Design a fixed axle for an idler gear in a robot's wrist, 600 a year. It runs in oil under a lid.

The housing's milled face is the datum. In it is a hole 20 mm across and 16 deep, with an M10 thread, 20 deep, below. The gear turns on a 6205 ball bearing (25 × 52 × 15), whose near side must lie 4 mm above the face for the teeth to line up. Below the bearing the gear has a 47 mm bore that starts 2 mm above the face. The lid's inside is at 27.

Pinion and driven gear sit on opposite sides of the idler, so their tooth forces add up: 2 × 1.7 kN at the motor's peak, in either direction. The bearing must come off with hand tools.

The tooth forces of 3.4 kN act at the bearing's middle, 11.5 mm above the housing's face. That is 39 Nm, or about 55 MPa even if the 20 mm spigot with its 11 mm hole took all of it, so plain C45 turned from bar will do. The room is tighter than the load.

One M10 screw through the middle holds the axle. Its head sinks into an 18 mm counterbore, so the end stays at 23 mm, below the lid. A 20 mm spigot, 15 long, fits the housing's hole and sets the centre distance, so the screw only clamps.

A collar 32 across and 4 high lifts the bearing to its place. It touches the inner ring alone and stands clear in the gear's 47 mm bore. Above the bearing a groove takes a 25 mm circlip, which comes off with pliers. There 3 mm of wall is left over the counterbore, beyond the loaded length.

The part in CadQuery (millimetres):

```python
"""Idler axle."""

import cadquery as cq

PLAY = 0.03  # on the radius of a pilot or a running shaft
SNUG = 0.005  # on the radius of a small bearing's seats

IDLER_BEARING, IDLER_LIFT = (12.5, 26, 15), 4  # 6205
IDLER_LEAD = 0.5  # lead-in chamfer
AXLE_GROOVE = (IDLER_LIFT + IDLER_BEARING[2], 11.95, 1.3)  # level, radius and width

pilot = cq.Workplane("XY").circle(10 - PLAY).extrude(-15)
collar = cq.Workplane("XY").circle(16).extrude(IDLER_LIFT).edges("%CIRCLE").chamfer(IDLER_LEAD)
seat = (
    cq.Workplane("XY", origin=(0, 0, IDLER_LIFT))
    .circle(IDLER_BEARING[0] + SNUG)
    .extrude(23 - IDLER_LIFT)
)

axle = (
    pilot.union(collar)
    .union(seat)
    .faces(">Z")
    .workplane(origin=(0, 0, 23))
    .cboreHole(2 * 5.5, 2 * 9, 23 - 9)
)

# Both ends of the narrow bore, then the rims of the two end faces
axle = axle.edges("%CIRCLE").edges(cq.selectors.RadiusNthSelector(0)).chamfer(IDLER_LEAD)
axle = axle.faces(">Z").edges().chamfer(IDLER_LEAD)
axle = axle.faces("<Z").edges(cq.selectors.RadiusNthSelector(-1)).chamfer(IDLER_LEAD)

level, radius, width = AXLE_GROOVE
groove = (
    cq.Workplane("XY", origin=(0, 0, level))
    .circle(2 * radius)
    .circle(radius)
    .extrude(width)
)

result = axle.cut(groove)
```
